This fill insulates the live parts in the lower room of a power module, 15,000 times a year.

- Datum: the module's cooling face, z = 0.
- Room: about 30 x 61 mm, from the baseplate at z = 3 to a plastic floor at z = 13.2.
- In it: ceramic, copper electrodes, two chips, thin soldered wires, and two copper straps whose tops are at z = 11.5.
- Voltage: 400 V mains with 4 kV impulses. Some live edges are only 3 mm from the baseplate along the ceramic.
- Way in: two chimneys of 3.2 x 4.4 mm through the floor, which stay open to the air above.
- Heat: the fill warms by about 100 K in use and must not load chips or wires.

Chips and thin wires rule out a hard resin here, so the fill is silicone gel, poured down one chimney under vacuum while the other lets air out. It sticks to the ceramic's rim, where the 3 mm path would be short in open air.

The level is the one size to choose. At z = 12.3 the gel covers the straps by 0.8 mm. Above it, 0.9 mm of air remains under the floor: 30 × 61 × 0.9 = 1.6 cm³, less the copper that crosses it.

That air is needed. About 8 cm³ of gel, growing by some 0.09 % per kelvin, swells by 0.7 cm³ over 100 K. Filled to the floor, it would push up through the chimneys and load the floor each time the module heats.

The model, in CadQuery:

```python
"""Gel. Covers chips and straps, and swells into the vented air under the floor"""

import cadquery as cq
from math import radians, tan

UP = (True, True, False)
DRAFT = 0.6
MODULE_H = 31
PLATE_T = 3
ROOM_L = 61
CHIP_ROOM_W = 30
CERAMIC_W, CERAMIC_L, CERAMIC_T = 28, 59, 0.63
FOIL_W, FOIL_L, FOIL_T, POLE_GAP = 24, 24, 0.3, 6
BAR_W, BAR_T, BAR_R, BAR_OUT, BAR_TIP = 23, 2.5, 2, 30, 10  # 3.5 A/mm2 at 200 A; one section from foot to pad
BOLT_Y = 19
BOLT_HOLE = 9
CHIP, CHIP_AT, GATE_W, SILICON_T, BUFFER_T = (20, 14), (1.5, 18), 4, 0.4, 0.7
STRAP_W, STRAP_T, STRAP_GAP, STRAP_R, STRAP_ANGLE = 13.5, 3, 2, 3, 20  # 3.5 A/mm2 at the half wave's 141 A
STRAP_FROM, STRAP_LAND, STRAP_TO = -9, 6, 24.5
LEAD_D, LEAD_R, LEAD_FOOT, LEAD_STEP, LEAD_RUN, LEAD_H = 0.8, 1, 2.5, 2.8, 4, 10
GATE_AT, CATHODE_AT = (-11.5, 21), (-7.5, 23.5)
GEL_TOP = 12.3
CERAMIC_Z = PLATE_T + FOIL_T
BAR_Z = CERAMIC_Z + CERAMIC_T + FOIL_T
CHIP_Z = BAR_Z + BAR_T
CHIP_H = SILICON_T + 2 * BUFFER_T
HALVES = [cq.Location((0, 0, 0), (0, 0, 1), a) for a in (0, 180)]
FOILS = [h * cq.Location((0, (POLE_GAP + FOIL_L) / 2, z)) for z in (PLATE_T, BAR_Z - FOIL_T) for h in HALVES]
CHIPS = [h * cq.Location((*CHIP_AT, CHIP_Z)) for h in HALVES]
STRAPS = [h * cq.Location(((STRAP_GAP + STRAP_W) / 2, 0, CHIP_Z)) for h in HALVES]
LEADS = [h * cq.Location((*at, CHIP_Z + z + LEAD_D / 2), (0, 0, 1), 90) for h in HALVES
         for at, z in ((GATE_AT, BUFFER_T + SILICON_T), (CATHODE_AT, CHIP_H))]


def bent_path(points, r):
    """Line through (y, z) points, with its corners rounded."""
    return cq.Wire.makePolygon([cq.Vector(0, y, z) for y, z in points]).fillet(r)


def make_substrate():
    return cq.Workplane("XY").box(CERAMIC_W, CERAMIC_L, CERAMIC_T, centered=UP).edges("|Z").fillet(1)


def make_foil():
    return cq.Workplane("XY").box(FOIL_W, FOIL_L, FOIL_T, centered=UP).edges("|Z").fillet(1)


def make_electrode():
    """Foot, riser and terminal pad, folded over the nut."""
    mid_r, y, low, high = BAR_R + BAR_T / 2, BAR_OUT - BAR_T / 2, BAR_Z + BAR_T / 2, MODULE_H + BAR_T / 2
    path = bent_path([(POLE_GAP / 2, low), (y, low), (y, high), (BAR_TIP, high)], mid_r)
    return (
        cq.Workplane("XZ", origin=(0, POLE_GAP / 2, low))
        .rect(BAR_W, BAR_T)
        .sweep(path)
        .faces(">Z")
        .workplane(origin=(0, BOLT_Y, 0))
        .hole(BOLT_HOLE, 2 * BAR_T)
    )


def make_thyristor():
    """Anode buffer, silicon, and a cathode buffer that leaves the gate bare."""
    cathode = (
        cq.Workplane("XY", origin=(GATE_W - CHIP[0] / 2, 0, 0))
        .box(CHIP[0] - GATE_W - 0.5, CHIP[1] - 1, CHIP_H, centered=(False, True, False))
    )
    return cq.Workplane("XY").box(*CHIP, BUFFER_T + SILICON_T, centered=UP).union(cathode)


def make_strap():
    """Joggled bridge from one chip's cathode down to the other electrode."""
    mid_r, a = STRAP_R + STRAP_T / 2, radians(STRAP_ANGLE)
    knee, low, high = STRAP_FROM + STRAP_LAND + mid_r * tan(a / 2), STRAP_T / 2, CHIP_H + STRAP_T / 2
    path = bent_path([(STRAP_FROM, low), (knee, low), (knee + CHIP_H / tan(a), high), (STRAP_TO, high)], mid_r)
    return cq.Workplane("XZ", origin=(0, STRAP_FROM, low)).rect(STRAP_W, STRAP_T).sweep(path)


def make_trigger_lead():
    """Cranked, so that it gives between chip and board."""
    start = -LEAD_RUN - LEAD_FOOT
    path = bent_path(
        [(start, 0), (-LEAD_RUN, 0), (-LEAD_RUN, LEAD_STEP), (0, LEAD_STEP), (0, LEAD_H)], LEAD_R
    )
    return cq.Workplane("XZ", origin=(0, start, 0)).circle(LEAD_D / 2).sweep(path)


def lower_room(top):
    return (
        cq.Workplane("XY", origin=(0, 0, PLATE_T))
        .placeSketch(cq.Sketch().rect(CHIP_ROOM_W, ROOM_L).vertices().fillet(0.8))
        .extrude(top - PLATE_T, taper=DRAFT)
    )


result = lower_room(GEL_TOP)
for part, places in ((make_substrate(), [cq.Location((0, 0, CERAMIC_Z))]), (make_foil(), FOILS), (make_electrode(), HALVES),
                     (make_thyristor(), CHIPS), (make_strap(), STRAPS), (make_trigger_lead(), LEADS)):
    for place in places:
        result = result.cut(cq.Workplane(obj=part.val().moved(place)))
```
